This is the floor plate of a 145 kg indoor robot without suspension; 60 are needed a year. From its middle, x across and y along, four steering units enter with 63 mm spigots at (±185, ±180). Their feet cover |x| 148 to 222 and |y| 87 to 217, take M6 screws at |x| 157 and 213, |y| 120 and 208, and must all lie in one plane, although uprights are welded to the plate. A 166 × 446 mm battery passes up through the middle, and its tray hangs from six M6 screws at x = 0 and ±69, y = ±242.5. Side walls bear on the edges at x = ±223, the end covers leave y = ±327, and the front cover's recess needs the middle 284 mm clear ahead of y = −320. Cooling air passes at (±121, ±156), and small electrical boxes are screwed to both faces. Four corner posts at (±215.5, ±230) are each held from below by two M5 screws, 11 mm apart along y, and two cables pass at (−110, −250) and (−138, −20) in grommets for 12 mm holes. A bump puts 1,070 N on each wheel.

Uprights are welded on, so I use S235. The outline and large openings are laser-cut, and the screw holes are drilled and tapped. At 6 mm the plate takes M6 threads for the tray and M4 threads for the boxes directly, with no loose nuts underneath.

The battery opening is 170 × 450 mm, which leaves 2 mm all round. The spigot holes are 63.3 mm, and only about 6 mm of plate remains between each hole and the side edge.

Welding pulls the plate out of flat, and without suspension that error would lift a wheel. So each steering foot gets a seat skimmed 0.5 mm deep after welding, all four to one plane. The seats are 2 mm larger than the feet and run out at the plate's side, so the cutter can leave there.

Four 46 mm holes pass the air, and the front edge steps back to y = −320 across the middle.

CAD program (CadQuery, mm):

```python
"""Chassis plate."""

import cadquery as cq

BOTH = (1, -1)
CLEARANCE = {1.6: 1.8, 2: 2.4, 3: 3.4, 4: 4.5, 5: 5.5, 6: 6.6, 8: 9}  # ISO 273 medium


def corners(u, v, at=(0, 0)):
    return [(at[0] + a * u, at[1] + b * v) for a in BOTH for b in BOTH]


def both_sides(half):
    """A closed outline from its right half."""
    return [*half, *[(-u, v) for u, v in reversed(half)]]


TRACK, WHEELBASE = 370, 360
PLATE_T = 6
SKIM, SKIM_R, SEAT_MARGIN = 0.5, 11, 2  # the four housings' seats are milled to one plane after welding
CASE_W = 74
CASE_END = 93
CASE_SPIGOT_D = 63
CASE_SCREWS = corners(44, 28, (16, 0))
HALF_W = 225
HALF_L = 330
SKIN = 3
CORNER_R = 32
NOSE_DEPTH = 68
TAIL_DEPTH = 80
TAIL_FACE = 3.25  # the flat face of the formed tail
WALL_T = 2
SIDE_POSTS_Y = (-230, 0, 230)
RIM_GAP = 2
WALL_FROM, WALL_TO = NOSE_DEPTH - HALF_L + RIM_GAP, HALF_L - TAIL_DEPTH + TAIL_FACE - SKIN - RIM_GAP
BELLY_GLANDS = [(-110, -250), (-138, -20)]
GLAND_HOLE = 12.2
CORNER_POST, CORNER_POST_SCREWS = (15, 20), [(0, 5.5), (0, -5.5)]  # the posts beside the steering housings are screwed on once the seats are milled
CORNER_POSTS = corners(HALF_W - WALL_T - CORNER_POST[0] / 2, SIDE_POSTS_Y[-1])
CORNER_POST_FEET = [(x + u, y + v) for x, y in CORNER_POSTS for u, v in CORNER_POST_SCREWS]
CHASSIS = [(142, -320), (142, SKIN - HALF_L), (219, SKIN - HALF_L), (221, WALL_FROM), (HALF_W - WALL_T, WALL_FROM),
           (HALF_W - WALL_T, WALL_TO), (221, WALL_TO), (219, HALF_L - SKIN)]
BATTERY_HOLE = (170, 450)
TRAY_SCREWS = [(x, s * 242.5) for s in BOTH for x in (-69, 0, 69)]  # they end flush with the chassis plate
VENTS, VENT_D, FAN_SCREWS = corners(121, 156), 46, corners(20, 20)  # air goes in under the front, along the drivers, and out under the rear
EAR = 12
UNITS = {  # bought boxes: width, height, depth, whether the ears stand above and below, places on their panel
    "Converter 24 V": (40, 110, 74, True, [(178, 0)]), "Converter 12 V": (40, 110, 74, True, [(-178, 0)]), "Inertial unit": (36, 30, 20, False, [(172, 260)]),
    "Nose socket": (36, 30, 22, False, [(172, -260)]), "Precharger": (50, 36, 26, False, [(-172, -260)]), "Fuse block": (56, 36, 28, False, [(-172, 260)]),
    "Brake resistor": (60, 150, 30, True, [(-190, 0)])}


def unit_screws(name, at=(0, 0)):
    w, h, _, upright, _ = UNITS[name]
    return [(at[0], at[1] + s * (h + EAR) / 2) if upright else (at[0] + s * (w + EAR) / 2, at[1]) for s in BOTH]


def unit_fixings(names):
    return [p for name in names for at in UNITS[name][4] for p in unit_screws(name, at)]


FANS = [at for at in VENTS if at[1] < 0]
FAN_HOLES = [(x + u, y + v) for x, y in FANS for u, v in FAN_SCREWS if u == v]
FILTER_HOLES = [(x + u, y + v) for x, y in VENTS for u, v in FAN_SCREWS if u != v]
CASE_HOLES = [(sx * TRACK / 2 + v, sy * (WHEELBASE / 2 - u)) for sx in BOTH for sy in BOTH for u, v in CASE_SCREWS]


def housing_seats():
    """Each runs out at the plate's edge."""
    return (
        cq.Workplane("XY", origin=(0, 0, PLATE_T - SKIM))
        .rarray(TRACK + SKIM_R, WHEELBASE - CASE_END + CASE_W / 2, 2, 2)
        .rect(CASE_W + SKIM_R + 2 * SEAT_MARGIN, CASE_END + CASE_W / 2 + 2 * SEAT_MARGIN)
        .extrude(SKIM)
        .edges("|Z").fillet(SKIM_R)
    )


battery_hole = cq.Workplane("XY").rect(*BATTERY_HOLE).extrude(PLATE_T).edges("|Z").fillet(5)

plate = (
    cq.Workplane("XY", origin=(0, 0, PLATE_T))
    .polyline(both_sides(CHASSIS)).close()
    .extrude(-PLATE_T)
    .edges("|Z")
    .filter(lambda e: abs(e.Center().x) > 200 and abs(e.Center().y) > 300)
    .fillet(CORNER_R - SKIN + 1)
    .cut(battery_hole)
    .rarray(TRACK, WHEELBASE, 2, 2).hole(CASE_SPIGOT_D + 0.3)
    .pushPoints(VENTS).hole(VENT_D)
    .cut(housing_seats())
    .pushPoints(TRAY_SCREWS).hole(6)  # M6 threads
    .pushPoints(BELLY_GLANDS).hole(GLAND_HOLE)
    .pushPoints(CORNER_POST_FEET).hole(CLEARANCE[5])
    .pushPoints(unit_fixings(UNITS) + FAN_HOLES + FILTER_HOLES).hole(4)  # M4 threads
    .pushPoints(CASE_HOLES).hole(CLEARANCE[6])
)

result = plate
```
